Each of the two antennas in an airborne ground radar needs a conducting cover that keeps its pulses from going upward. 100 a year.

The antenna is a flat board, 266 x 166 mm. Datum: its centre. Four 12 mm posts stand on it at x ±116, y ±50, and carry your part 58 mm above the board; M4 screws go down into them. A metal deck lies flat on top and must make contact. The walls mustn't touch the board.

From the deck, these reach down into your part's thickness: washers 15 mm across at ±116, 14, and M3 screw tips at -9, -20; -99, -20; 45, -30; and 95, -30. The second antenna is turned by 180°, where the tips come at the same places with x reversed. An antenna lead passes the centre in a grommet for a 9 mm hole. Keep it light.

The cover has to conduct and be light, so it is an open box folded from 1 mm 5052, left bare so that the deck touches metal. It measures 266 x 166 outside, the size of the board. The four walls are 57.5 mm deep and end 0.5 mm above the board.

The walls are bent at a 1.5 mm radius, and 1 mm reliefs at the corners let them fold without tearing. The corners stay open by a few millimetres, which is simpler than welding; whether they leak is for a radar test.

The top has 4.5 mm holes for the post screws and for the screw tips. I cut the tips' holes at both the given and the reversed x, eight in all, so one shield fits either antenna. Two 17 mm holes clear the washers, and the middle hole is 9 mm for the grommet.

The model, in CadQuery:

```python
"""Antenna shield. The underside of its top is z = 0; four walls hang from it."""

import cadquery as cq

CLEAR = {3: 3.4, 4: 4.5, 5: 5.5}
GROMMET_HOLE = 9
RAIL_Y = 104
ANTENNA = (266, 166)
ANTENNA_Y = 90
RADAR_POST_X = 116
RADAR_POST_Y = (140, 40)
RADAR_POST_L = 58
SHIELD_T = 1
SHIELD_BEND_R = 1.5
SHIELD_GAP = 0.5
PILLAR_ROOM_D = 17
TRANSCEIVER, TRANSCEIVER_X, RADAR_PACK, RADAR_PACK_X, CASE_EAR = (110, 130, 42), -54, (70, 110, 40), 70, 10


def corners(x, y):
    return [(x, y), (-x, y), (-x, -y), (x, -y)]


PILLARS = corners(RADAR_POST_X, RAIL_Y)
ANTENNA_HOLES = [(s * RADAR_POST_X, y - ANTENNA_Y) for y in RADAR_POST_Y for s in (1, -1)]
SHIELD_H = RADAR_POST_L - SHIELD_GAP
SHIELD_FLAT = [size - 2 * (SHIELD_T + SHIELD_BEND_R) for size in ANTENNA]
SHIELD_RELIEF = 1
SHIELD_PILLARS = [(x, y - ANTENNA_Y) for x, y in PILLARS if y > 0]  # room for the deck's 15 mm washers


def case_holes(size, x):
    return [(x + dx, dy) for dx, dy in corners(size[0] / 2 - CASE_EAR, size[1] / 2 + CASE_EAR / 2)]


CASE_HOLES = case_holes(TRANSCEIVER, TRANSCEIVER_X) + case_holes(RADAR_PACK, RADAR_PACK_X)
SHIELD_HOLES = ANTENNA_HOLES + [(s * x, y - ANTENNA_Y) for x, y in CASE_HOLES if y > 0 for s in (1, -1)]  # also clears the M3 screws' tips, over either antenna

outer = SHIELD_BEND_R + SHIELD_T
shield = (
    cq.Workplane("XY")
    .box(*SHIELD_FLAT, SHIELD_T, centered=(True, True, False))
    .pushPoints(SHIELD_HOLES)
    .circle(CLEAR[4] / 2)
    .cutBlind(SHIELD_T)
    .pushPoints(SHIELD_PILLARS)
    .circle(PILLAR_ROOM_D / 2)
    .cutBlind(SHIELD_T)
    .pushPoints([(0, 0)])
    .circle(GROMMET_HOLE / 2)
    .cutBlind(SHIELD_T)
)

for plane, across, along in (("XZ", *SHIELD_FLAT), ("YZ", *SHIELD_FLAT[::-1])):
    for s in (1, -1):
        a, b, c = s * (across / 2 - 1), s * (across / 2 + SHIELD_BEND_R), s * (across / 2 + outer)
        bend = s * across / 2
        wall = (
            cq.Workplane(plane)
            .moveTo(a, 0)
            .lineTo(bend, 0)
            .tangentArcPoint((b, -SHIELD_BEND_R), relative=False)
            .lineTo(b, -SHIELD_H)
            .lineTo(c, -SHIELD_H)
            .lineTo(c, -SHIELD_BEND_R)
            .tangentArcPoint((bend, SHIELD_T), relative=False)
            .lineTo(a, SHIELD_T)
            .close()
            .extrude(along / 2 - SHIELD_RELIEF, both=True)
        )
        shield = shield.union(wall)

result = shield
```
